An ash pan slides into a stove's pedestal from the front. It needs a support on each side that carries it, guides it and stops it from tipping when it is pulled most of the way out.

Heights are from the hearth. The pan is 330 mm wide, 300 mm deep and 128 mm high, and its bottom runs at 98 mm. It weighs up to 10 kg with ash. The opening in the pedestal's front is 334 mm wide and reaches from 98 to 228 mm; nothing may stand inside its outline where the pan would catch. The support stands on a steel foot plate at 34 mm and may touch the back of the pedestal's front wall. The pedestal's side walls are 245 mm from the centre line, and an air valve works above 270 mm.

Two per stove make 6,000 a year. Dust and grit get everywhere.

Carrying, guiding and holding down take three faces, and one folded strip provides them all. It is 2 mm DC01, laser cut, folded three times and welded in before painting.

From the foot plate a leg rises to a ledge at 98 mm, level with the opening's lower edge. A wall beside the pan leaves 2 mm of play, and a rail over its rim leaves another 2 mm, so grit doesn't jam it. Wall and rail line up with the opening's edges.

With the pan 200 mm out, its weight acts 50 mm beyond the support, and 100 mm of pan is still inside. The rails then hold it down with 100 x 50 / 100 = 50 N, 25 N each.

The part is 300 mm long, like the pan. Two tabs under the leg locate it in the foot plate. It is symmetrical end to end, so one shape serves both sides.

CAD program (OpenSCAD, mm):

```openscad
// Pan runner. Carries and guides the ash pan, and keeps it from tipping; no edge of it stands inside the opening

$fn = 96;

DUCT_T = 3;
BASE_T = 2;
PLINTH_H = 34;
TENON_W = 28;
RUNNER_TENON_YS = [-100, 100];
PAN_X = 165;
PAN_D = 300;
PAN_H = 128;
PAN_Z = 98;
PAN_PLAY = 2;
RUNNER_X = PAN_X + PAN_PLAY + BASE_T;
RUNNER_W = 20;

leg = RUNNER_X - RUNNER_W;
ledge = PAN_Z - BASE_T;
rail = PAN_Z + PAN_H + PAN_PLAY + BASE_T;
inner = BASE_T;  // bend radii
outer = 2 * BASE_T;
eps = 0.01;

// Centres of the bends
leg_bend = [leg + inner, ledge - inner];
ledge_bend = [RUNNER_X - outer, ledge + outer];
rail_bend = [RUNNER_X - outer, rail - outer];

// Quarter arc from angle a to angle b
function arc(c, r, a, b) =
    let (n = $fn / 4)
    [for (i = [0:n]) let (t = a + (b - a) * i / n) c + r * [cos(t), sin(t)]];

// Folded sheet
module runner() {
    rotate([90, 0, 0])
        linear_extrude(height = PAN_D, center = true)
            polygon(concat(
                [[leg, PLINTH_H]],
                arc(leg_bend, inner, 180, 90),
                arc(ledge_bend, outer, -90, 0),
                arc(rail_bend, outer, 0, 90),
                [[leg, rail], [leg, rail - BASE_T]],
                arc(rail_bend, inner, 90, 0),
                arc(ledge_bend, inner, 0, -90),
                arc(leg_bend, outer, 90, 180),
                [[leg - BASE_T, PLINTH_H]]
            ));
}

// Tenons under the leg
module tenons() {
    for (y = RUNNER_TENON_YS)
        translate([leg - BASE_T, y - TENON_W / 2, PLINTH_H - DUCT_T])
            cube([BASE_T, TENON_W, DUCT_T + eps]);
}

union() {
    runner();
    tenons();
}
```
